The outer end of a drone's arm is open, and three motor leads come out there. Cover both. Datum: where motor axis and arm axis cross, x outward, z up. The motor mount ends in a flat face at x = 28, 44 mm wide, from z = −18 to 18, with M2.5 threads at y = ±16, z = ±9. A tube with a 27 mm bore opens in its middle. The leads, 3.5 mm thick and 4 mm apart, bend up at x = 31 and enter the motor from below. The motor stands on the mount at z = 18; its foot widens from 58 mm in diameter there to 70 mm at z = 22.5, and from z = 24.5 up its 70 mm bell turns. When the machine is folded it stands on these ends; if only three touch, each carries 60 N along x. Spray and wash water hit it from all sides. With the arm spread, the tube rises 1° outward, and it has a drain hole near its inner end. 600 a year.

The channel, the pilot, the curved tongue and the screw holes all open along x, so a plain two-part mould without slides could make the piece, once its 10 mm thick cheeks were cored out and its walls given draft. Printing in PA12 powder takes it as drawn, without tooling or supports, and nylon stands the knocks of being set down. That suits the first year. If a moulding saves about 4 euros a piece, a mould of 5,000 euros pays for itself in some two years at 600 a year, so ask for prices once the shape has settled.

The cover is 10.5 mm deep and rounded outside. Behind its nose a channel 13 mm wide and 7 mm deep leads the three cables up, and about 2.5 to 3.5 mm of wall remains in front of them. 60 N on that end is little for nylon.

A tongue 18 mm wide continues up to z = 32 and hides the leads where they enter the motor. It is hollowed to a radius of 36 mm, 1 mm clear of the motor's turning bell. The channel stays open at the top, round the leads, so some water gets in; with the arm spread it runs back through the tube to the drain hole.

Below the leads, a segment reaches 4 mm into the tube with 0.4 mm of play all round and guides the cover to its place; the screws, with 0.2 mm all round in their holes, centre it. Four M2.5 screws sit in counterbores on 3 mm of material, so their heads don't touch the ground.

The model, in CadQuery:

```python
"""End cover. Closes the tube and hides the phase leads. Origin on the motor's axis."""

import math

import cadquery as cq

SIDES = (1, -1)
CLEARANCE = {2.5: 2.9, 3: 3.4, 4: 4.5, 5: 5.5}
PRINT_PLAY = 0.4
ARM_D = 30
ARM_WALL = 1.5
MOUNT_FRONT = 28
MOUNT_WIDTH = 44
MOUNT_HALF = 18
COVER_SCREWS = [(s * 16, z) for z in (9, -9) for s in SIDES]
COVER_SEAT = 3
COVER_DEPTH, COVER_TONGUE, COVER_PILOT = 10.5, (18, 32), 4
MOTOR_D = 70

nose, tongue_width, tongue_top = MOUNT_FRONT + COVER_DEPTH, *COVER_TONGUE

side = (
    cq.Workplane("XZ", origin=(0, MOUNT_WIDTH / 2, 0))
    .polyline([(MOUNT_FRONT, -MOUNT_HALF), (nose - 6, -MOUNT_HALF), (nose, 0), (nose, tongue_top), (MOUNT_FRONT, tongue_top)])
    .close()
    .extrude(MOUNT_WIDTH)
    .edges(cq.selectors.NearestToPointSelector((nose - 6, 0, -MOUNT_HALF)))
    .fillet(3)
    .edges(cq.selectors.NearestToPointSelector((nose, 0, 0)))
    .fillet(30)
    .edges(cq.selectors.NearestToPointSelector((nose, 0, tongue_top)))
    .fillet(2)
)
plan = (
    cq.Workplane("XY", origin=(0, 0, -50))
    .polyline([(MOUNT_FRONT, -20), (MOUNT_FRONT + 4, -20), (nose, -9), (nose, 9), (MOUNT_FRONT + 4, 20), (MOUNT_FRONT, 20)])
    .close()
    .extrude(100)
    .edges(cq.selectors.BoxSelector((MOUNT_FRONT + 3, -21, -1), (MOUNT_FRONT + 5, 21, 1)))
    .fillet(3)
    .edges(cq.selectors.BoxSelector((nose - 0.5, -10, -1), (nose + 0.5, 10, 1)))
    .fillet(12)
)

above = cq.Workplane("XY", origin=(0, 0, MOUNT_HALF))
shoulders = (
    above.pushPoints([(25, s * (tongue_width / 2 + 30) / 2) for s in SIDES])
    .rect(50, 30 - tongue_width / 2)
    .extrude(40 - MOUNT_HALF)
)
motor = above.circle(MOTOR_D / 2 + 1).extrude(20)
pocket = cq.Workplane("XY", origin=(MOUNT_FRONT, 0, -3)).box(
    COVER_DEPTH - 3.5, 13, MOUNT_HALF + 4, centered=(False, True, False)
)

pilot_r = ARM_D / 2 - ARM_WALL - PRINT_PLAY
pilot_top = -ARM_D / 2 + 7
pilot_half = math.sqrt(pilot_r**2 - pilot_top**2)
pilot = (
    cq.Workplane("YZ", origin=(MOUNT_FRONT - COVER_PILOT, 0, 0))
    .moveTo(-pilot_half, pilot_top)
    .threePointArc((0, -pilot_r), (pilot_half, pilot_top))
    .close()
    .extrude(COVER_PILOT + 1)
)

screws = (
    cq.Workplane("YZ", origin=(MOUNT_FRONT, 0, 0))
    .pushPoints(COVER_SCREWS)
    .circle(CLEARANCE[2.5] / 2)
    .extrude(COVER_DEPTH)
)
heads = (
    cq.Workplane("YZ", origin=(MOUNT_FRONT + COVER_SEAT, 0, 0))
    .pushPoints(COVER_SCREWS)
    .circle(5.2 / 2)
    .extrude(COVER_DEPTH)
)

result = (
    side.intersect(plan)
    .cut(shoulders)
    .cut(motor)
    .cut(pocket)
    .union(pilot)
    .cut(screws)
    .cut(heads)
)
```
